Two of a robot's joints each turn in a pair of ball bearings, stacked in a round boss. Something has to hold the outer rings down without touching anything that turns.

Datum: joint axis and the upper face of the top outer ring.

- Outer rings: 47 mm outside; only the face beyond 44 mm diameter may be touched.
- Boss: 65 mm diameter, its top nominally 0.4 mm below the datum. The bearings may together be up to 0.24 mm short.
- M3 threads in the boss, 8 mm deep, four on a 56 mm circle.
- A pulley turns round and over it all: a 38 mm nose inside, a 69 mm bore outside, and a flat web 4 mm above the datum.
- Load: up to 60 N upwards from a collision, 0.61 m from the axis.
- Quantity: 1,200 a year.

A flat ring does this, 44 mm inside, 65 mm outside and 3 mm thick, laser cut from 6061. It overlaps the outer ring by 1.5 mm all round and keeps 3 mm from the turning nose and 2 mm from the pulley's bore.

It must press on the bearing and not on the boss. Even with bearings 0.24 mm short, 0.16 mm of gap remains under it before the screws are tightened, so they always nip the rings. They pull 4.5 mm outside the rings' edge, though, and tip the ring's rim down. At 0.5 N m, about 830 N each, the rim sinks 0.36 mm and just clears the boss at the nominal gap. Over the shortest bearings it lands at about 370 N, and the boss takes half of the rest; the rings still get 600 N a screw, but the ring then presses on the boss too, which it must not. So the boss's top must come down from 0.4 to 0.8 mm below the datum: over the shortest bearings 0.56 mm of gap then remains, and the rim stays clear. Tighten no harder than 0.5 N m.

Above it there are 4 mm, so a 3 mm ring leaves 1 mm to the web. Raised screw heads would strike there, so the four holes are countersunk for M3; the cone is about 1.7 mm deep and leaves metal below. The joint turns, so the load can lie over a single screw. Even if the boss's bore took none of the tilting and that screw held alone, the rings would push up at their near edge, 47 mm from the far one, with 60 x 632 / 47 = 810 N. With the rim on the boss, the screw sits halfway along the lever and holds twice that, 1,610 N, which M3 bears: a countersunk one of class 8.8 breaks at 3,200 N or more. The countersinks are the only work after the laser.

The part in build123d (millimetres):

```python
"""Clamp ring."""

import math
from collections import namedtuple
from build123d import *

DOWN = (0, 0, -1)
PITCH = {2: 0.4, 2.5: 0.45, 3: 0.5, 4: 0.7, 5: 0.8, 6: 1}  # ISO 261 coarse
CLEARANCE = {2: 2.4, 2.5: 2.9, 3: 3.4, 4: 4.5, 5: 5.5}  # ISO 273 medium
SUNK_HEAD = 2.24  # ISO 10642: head over thread diameter
DRILL_POINT = 140
REAM_STOCK = 0.2
REAM_ROOM = 0.7
Holes = namedtuple("Holes", "kind d depth points way through head sink", defaults=(False, 0, 0))


def countersunk(screw, depth, points, way):
    return Holes("countersunk", CLEARANCE[screw], depth, points, way, True, SUNK_HEAD * screw)


def pilot_of(holes):
    """Diameter and full depth of the drill that starts these holes."""
    if holes.kind == "tapped":
        return round(holes.d - PITCH[holes.d], 2), holes.depth + 2 * PITCH[holes.d]
    if holes.kind == "reamed":
        return round(holes.d - REAM_STOCK, 1), holes.depth + REAM_ROOM
    return holes.d, holes.depth


def facing(points, way):
    """A place at each point, with its -z along the way that a drill or screw goes."""
    return [Plane(p, x_dir=(0, 1, 0) if way[0] else (1, 0, 0), z_dir=-Vector(way)).location for p in points]


def cut_holes(*groups):
    for holes in groups:
        r, (pilot, deep) = holes.d / 2, pilot_of(holes)
        mouth = {"counterbored": [(holes.head / 2, 0), (holes.head / 2, -holes.sink), (r, -holes.sink)], "countersunk": [(holes.head / 2, 0), (r, r - holes.head / 2)]}.get(holes.kind, [(r, 0)])
        if holes.through:
            end = [(0, -holes.depth)]
        else:
            end = [(pilot / 2, -holes.depth), (pilot / 2, -deep)] * (deep > holes.depth) + [(0, -deep - pilot / 2 / math.tan(math.radians(DRILL_POINT / 2)))]
        with Locations(*facing(holes.points, holes.way)):
            add(turned([(0, 0), *mouth, (r, -holes.depth), *end]), mode=Mode.SUBTRACT)


def turned(profile):
    """The solid that a closed (radius, z) profile sweeps about z."""
    with BuildPart() as part:
        with BuildSketch(Plane.XZ):
            with BuildLine():
                Polyline(*profile, close=True)
            make_face()
        revolve(axis=Axis.Z)
    return part.part


def polar(radius, angle, x=0, y=0):
    return x + radius * math.cos(math.radians(angle)), y + radius * math.sin(math.radians(angle))


def ring(diameter, count, start=0, x=0):
    return [polar(diameter / 2, start + 360 * k / count, x) for k in range(count)]


def level(points, z):
    return [(x, y, z) for x, y in points]


Bearing = namedtuple("Bearing", "bore outside width shoulder lip")  # with the diameters that may touch each ring
B71807 = Bearing(35, 47, 7, 38, 44)
Joint = namedtuple("Joint", "bearing flange flange_t spigot spigot_l bore seat_z spacer flange_circle flange_screw top_circle top_screw tops boss ring_t ring_circle web_z web_t")
ARM_JOINT = Joint(B71807, 54, 6, 32, 4, 22, 8, 9, 45, 4, 30, 2.5, 4, 65, 3, 56, 35, 4)


def ring_screws(joint, x=0):
    return ring(joint.ring_circle, joint.tops, 360 / joint.tops / 2, x)


def make_tube(bore, outside, length):
    with BuildPart() as tube:
        with BuildSketch():
            Circle(outside / 2)
            Circle(bore / 2, mode=Mode.SUBTRACT)
        extrude(amount=length)
    return tube.part


CLAMP_RING_HOLES = [countersunk(3, ARM_JOINT.ring_t, level(ring_screws(ARM_JOINT), ARM_JOINT.ring_t), DOWN)]

with BuildPart() as clamp:
    add(make_tube(B71807.lip, ARM_JOINT.boss, ARM_JOINT.ring_t))
    cut_holes(*CLAMP_RING_HOLES)

result = clamp.part
```
